- Stiffens one front leg of a machine stand from below, between its levelling foot and the stand's rear member.
- Datum: the foot's vertical axis. The leg above is a steel plate 220 mm wide and 10 mm thick, its underside 60 mm above the floor.
- The foot has a 70 mm pad on the floor and an M16 nut, 24 mm across flats, under the plate.
- At the inner end it joins a steel member 80 mm wide and 50 mm high, also under the plate. The centrelines cross 730 mm from the foot's axis and change direction by 45 degrees.
- Load: on an uneven floor two feet carry the machine, 1.5 kN upward at this one.
- Indoors, dry. 24 a year.

The foot's 1.5 kN over 730 mm bends the leg with 1.1 kN m. The 10 mm plate alone has a section modulus of 220 x 10² / 6 = 3,670 mm³ and would see 300 MPa, above S235's yield. A box tube of 80 x 50 x 3 has about 11,800 mm³ and brings this to 93 MPa, even without counting the plate. It also matches the member it joins and leaves 10 mm to the floor.

I saw it from S235 stock, weld it to the plate and coat it with the stand. The outer end is square and starts 45 mm from the foot's axis, 10 mm clear of the pad. The inner end is mitred at 22.5 degrees, half the change of direction, so both tubes meet on equal faces. The centreline length is 685 mm.

CAD program (CadQuery, mm):

```python
"""Leg rib. z = 0 is its outer end, 45 from the foot's axis; z runs inward along the leg, x across it and y upright."""

from math import cos, radians, tan
import cadquery as cq

LEG_ANGLE = 45
FEET = [(-561, -267), (561, -267), (-110, 715), (110, 715)]
RIB_W = 80
RIB_H = 50
RIB_X = 45
RIB_START = 45
RIB_MITRE = LEG_ANGLE / 2
RIB_L = (FEET[1][0] - RIB_X) / cos(radians(LEG_ANGLE)) - RIB_START


def box_tube(w, h, wall, start, end):
    section = cq.Workplane("XY", origin=(0, 0, start))
    outside = section.rect(w, h).extrude(end - start).edges("|Z").fillet(2 * wall)
    inside = section.rect(w - 2 * wall, h - 2 * wall).extrude(end - start).edges("|Z").fillet(wall)
    return outside.cut(inside)


def make_leg_rib():
    rise = RIB_W * tan(radians(RIB_MITRE))
    mitre = (
        cq.Workplane("XZ")
        .polyline([
            (-RIB_W, RIB_L - rise),
            (RIB_W, RIB_L + rise),
            (RIB_W, RIB_L + 2 * RIB_W),
            (-RIB_W, RIB_L + 2 * RIB_W),
        ])
        .close()
        .extrude(RIB_H, both=True)
    )
    return box_tube(RIB_W, RIB_H, 3, 0, RIB_L + RIB_W).cut(mitre)


result = make_leg_rib()
```
